When stretch film breaks, a sprung lever swings back and a rubber buffer catches it. This part fixes the buffer beneath a 10 mm steel deck. The buffer is 30 mm in diameter with an M8 stud 10 mm long, and its axis runs horizontally, 21 mm below the deck's underside. The lever brings up to 11 J and is stopped within 11.5 mm, which gives a push of about 2 kN along that axis. Film breaks now and then, not in every cycle. The buffer must be replaceable, whereas its support stays on the deck. Two on each machine make 50 a year.

The push tries to bend the support at the deck. With 2 kN acting 21 mm below it, the moment is 42 N m. A plate 32 mm wide and 10 mm thick has a section modulus of 533 mm³, so the stress at its root is 79 MPa, well under the yield of S235.

The plate hangs from the deck by its welded upper edge. It is 37 mm high and ends 16 mm below the buffer's axis, so it backs the whole 30 mm rubber face.

An M8 thread goes right through. The 10 mm thickness matches the stud's length, and a worn buffer simply unscrews. The outline is a plain laser-cut rectangle, tapped and then painted after welding.

The part in CadQuery (millimetres):

```python
"""Buffer lug. The buffer's axis is x; the upper edge is welded to the deck."""

import cadquery as cq

DANCER_BUFFER_STUD = (8, 10)
DANCER_BUFFER_DROP = 21
DANCER_PAD_W = 32
BUFFER_LUG_T = 10

result = (
    cq.Workplane("XY", origin=(0, 0, -DANCER_PAD_W / 2))
    .box(
        BUFFER_LUG_T,
        DANCER_PAD_W,
        DANCER_PAD_W / 2 + DANCER_BUFFER_DROP,
        centered=(True, True, False),
    )
    .cut(cq.Workplane("YZ").circle(DANCER_BUFFER_STUD[0] / 2).extrude(BUFFER_LUG_T, both=True))
)
```
